We need 50,000 a year of the base that joins a small suction vise's head to its rubber pad. Heights are from the table.

- Pad: carries the rim at 3 mm, inside a lip of 35.7 mm radius. Its hub, 34 mm across and 8.5 high, rises 3.2.
- Spring: 17 mm across, standing at 5.5, fitted length 12.5.
- Stem: 8 mm, top at 30, lifted by a 4 mm cross pin at 25.6.
- Lever on that pin: legs 18.5 mm apart inside, 24.5 outside, 0.7 side float. Its R2.5 toes start on a face at 21, 6.2 in front of the axis. After 60 degrees they must hold, pin 3 mm up, toe centres 1.3 in front at 22.2.
- Head: 15.4 mm shoulder at 48.6; square spigot 9.8 wide, 7.5 long, R1.5, 3 degrees taper a side, ribs to 10.18. An M5 × 12 pan-head screw holds it from inside.

The pin pulls with 210 N.

The base has to be a hollow dome, a slotted post and a cam face at once, so I die-cast it in aluminium A380. The die parts at the rim, and two slides form the pin's slots.

The rim is 35.5 mm in radius, 0.2 mm inside the pad's lip. The slots narrow with their draft from 4.5 mm outside to about 4.2 inside and run from 22.5 to 33 mm, which clears the pin over its whole lift. A recess under the deck centres the spring.

A flat deck wouldn't hold the lever at 60 degrees. Each toe therefore gets a track that slopes down at 25 degrees into a seat of the toe's own radius, 1.3 mm below the deck. The tracks are 4.4 mm wide to take the side float.

The post's top has a tapered socket, 10.1 mm square at the mouth, so the ribs start 0.04 mm tight a side. Under it a 2.5 mm web takes the screw's head. The post leans 1 degree for draft, and the cone has two finger scoops.

CAD program (FreeCAD, mm):

```python
"""Base."""

import FreeCAD as App
import Part
from FreeCAD import Vector
from math import cos, radians, sin, tan

DRAFT = 1  # degrees, on die-cast outsides
CORE_DRAFT = 3  # degrees, on cores
LEAN = tan(radians(DRAFT))
EDGE_R = 0.6
PAD_T = 3
SPRING_D = 17
SEAT_R = SPRING_D / 2 + 0.3
RIM_R, RIM_Z = 35.5, 6.8
CONE_R, CONE_Z = 31, 7.4
DECK_R, DECK_Z = 15, 21
POST_R, POST_TOP = 8.7, 48.6
SCOOP_X, SCOOP_R, SCOOP_FLARE, SCOOP_DEPTH, SCOOP_BLEND = 17, 58, 6, 1.8, 2.5  # finger scoops in the cone
BASE_WALL = 2.2
CEILING_Z, SPRING_TOP, POST_BORE_R, WEB_R = 17, 18, 6.5, 5.7  # a recess under the deck centres the spring
WEB_Z, WEB_T = 38, 2.5  # the web in the post that the body is screwed to
SOCKET_W, SOCKET_R, SOCKET_LEAD = 10.1, 1.5, 0.3  # square, at its mouth
SOCKET_L = POST_TOP - WEB_Z - WEB_T
SLOT_W, SLOT_Z0, SLOT_Z1 = 4.5, 22.5, 33
GATE_W, GATE_H = 7, 2  # flat on the rim's side, inside the pad's lip, where the gate is trimmed
TRACK_X, TRACK_W, TRACK_SLOPE, TRACK_CROWN = POST_R, 4.4, 25, 8  # greased hollows under the cams, as wide as the lever's side play needs
FIX_CLEAR = 5.5
CAM_LOW, TOE_Y, TOE_R = 4.6, -6.2, 2.5
LIFT, SWING = 3, 60  # locked, with 8 of room under the paddle's tip for a finger
TOE = (TOE_Y, TOE_R - CAM_LOW)  # the toe's centre, seen along the pin
PIN_Z = DECK_Z + CAM_LOW
SIDES = (1, -1)


def outline(*corners):
    """A polygon in the YZ plane through (u, v) or, where the corner is rounded, (u, v, radius)."""
    points = [Vector(0, c[0], c[1]) for c in corners]
    bends = []
    for i, (u, v, *radius) in enumerate(corners):
        corner = points[i]
        if radius:
            r = radius[0]
            back = (points[i - 1] - corner).normalize()
            ahead = (points[(i + 1) % len(points)] - corner).normalize()
            half = back.getAngle(ahead) / 2
            middle = corner + (back + ahead).normalize() * (r / sin(half) - r)
            bends.append((corner + back * (r / tan(half)), middle, corner + ahead * (r / tan(half))))
        else:
            bends.append((corner,))
    edges = []
    for before, bend in zip(bends[-1:] + bends[:-1], bends):
        edges.append(Part.LineSegment(before[-1], bend[0]).toShape())
        if len(bend) == 3:
            edges.append(Part.Arc(*bend).toShape())
    return Part.Face(Part.Wire(edges))


def spun(*corners):
    """An outline of (r, z) corners, revolved about Z."""
    return Part.makeSolid(outline(*corners).revolve(Vector(0, 0, 0), Vector(0, 0, 1), 360))


def drafted(width, height, radius, depth):
    """A rounded rectangle, extruded from the YZ plane along X with draft."""
    sections = []
    for x in (0, depth):
        inset = x * tan(radians(CORE_DRAFT))
        u, v, r = width / 2 - inset, height / 2 - inset, radius - inset
        shape = outline((-u, -v, r), (u, -v, r), (u, v, r), (-u, v, r))
        sections.append(shape.OuterWire.translated(Vector(x, 0, 0)))
    return Part.makeLoft(sections, True, True)


def turned(u, v, angle):
    """The point (u, v), turned about the origin."""
    a = radians(angle)
    return u * cos(a) - v * sin(a), u * sin(a) + v * cos(a)


def cam_track():
    """A crowned ramp that takes a toe past centre, down into a seat of its own radius, which stops the lever."""
    toe_u, toe_v = turned(*TOE, SWING)
    toe_v += PIN_Z + LIFT
    (corner_u, corner_v), (top_u, top_v) = [
        (toe_u + du, toe_v + dv) for du, dv in [turned(TOE_R, s * TOE_R, -TRACK_SLOPE) for s in (-1, 1)]
    ]
    knee = corner_u - (DECK_Z - corner_v) / tan(radians(TRACK_SLOPE))
    return outline(
        (-DECK_R, DECK_Z), (knee, DECK_Z, TRACK_CROWN), (corner_u, corner_v, TOE_R), (top_u, top_v), (-DECK_R, top_v)
    )


skirt_r, under_z = RIM_R - BASE_WALL, RIM_Z - BASE_WALL
base = spun(
    (RIM_R, PAD_T), (RIM_R - 0.1, RIM_Z, 1.2), (CONE_R, CONE_Z, 2), (DECK_R, DECK_Z, 2.5),
    (POST_R, DECK_Z, 0.5), (POST_R - (POST_TOP - DECK_Z) * LEAN, POST_TOP, 0.8), (0, POST_TOP),
    (0, WEB_Z), (WEB_R, WEB_Z, 0.8), (POST_BORE_R, SPRING_TOP), (SEAT_R, SPRING_TOP), (SEAT_R + 0.2, CEILING_Z, 0.5),
    (DECK_R, CEILING_Z, 2), (CONE_R, under_z, 2), (skirt_r - 0.2, under_z, 0.8), (skirt_r, PAD_T, 0.5),
)

# a flatter cone, inside two arches
arch = Part.makeCone(SCOOP_R - SCOOP_FLARE, SCOOP_R, DECK_Z - CONE_Z, Vector(SCOOP_X + SCOOP_R, 0, CONE_Z))
scoop = arch.common(
    spun((DECK_R, DECK_Z - SCOOP_DEPTH), (CONE_R, CONE_Z + 0.15), (CONE_R, DECK_Z), (DECK_R, DECK_Z))
)
valley = Vector(SCOOP_X, 0, (CONE_Z + DECK_Z) / 2)
scoop = scoop.makeFillet(
    SCOOP_BLEND, [min(scoop.Edges, key=lambda e: e.CenterOfMass.distanceToPoint(valley))]
)
base = base.cut(scoop).cut(scoop.rotated(Vector(0, 0, 0), Vector(0, 0, 1), 180))

# gate flat
base = base.fuse(Part.makeBox(BASE_WALL / 2, GATE_W, GATE_H, Vector(-RIM_R, -GATE_W / 2, PAD_T))).removeSplitter()

for s in SIDES:
    base = base.cut(cam_track().translated(Vector(s * TRACK_X, 0, 0)).extrude(Vector(s * TRACK_W, 0, 0)))

# a die-cast pocket: tapered from its mouth, with rounded corners and floor
socket = drafted(SOCKET_W, SOCKET_W, SOCKET_R, SOCKET_L)
socket = socket.rotated(Vector(0, 0, 0), Vector(0, 1, 0), 90).translated(Vector(0, 0, POST_TOP))
floor = min(socket.Faces, key=lambda f: f.CenterOfMass.z)
socket = socket.makeFillet(EDGE_R, floor.Edges)
base = base.cut(socket)
top = max(base.Faces, key=lambda f: f.CenterOfMass.z)
base = base.makeChamfer(SOCKET_LEAD, [e for e in top.Edges if e.Length < SOCKET_W])

slot = drafted(SLOT_W, SLOT_Z1 - SLOT_Z0, 0.8, POST_R / 2).translated(Vector(-POST_R, 0, (SLOT_Z0 + SLOT_Z1) / 2))
base = base.cut(slot).cut(slot.rotated(Vector(0, 0, 0), Vector(0, 0, 1), 180))
base = base.cut(Part.makeCylinder(FIX_CLEAR / 2, POST_TOP))

result = base.removeSplitter()
Part.show(result)
```
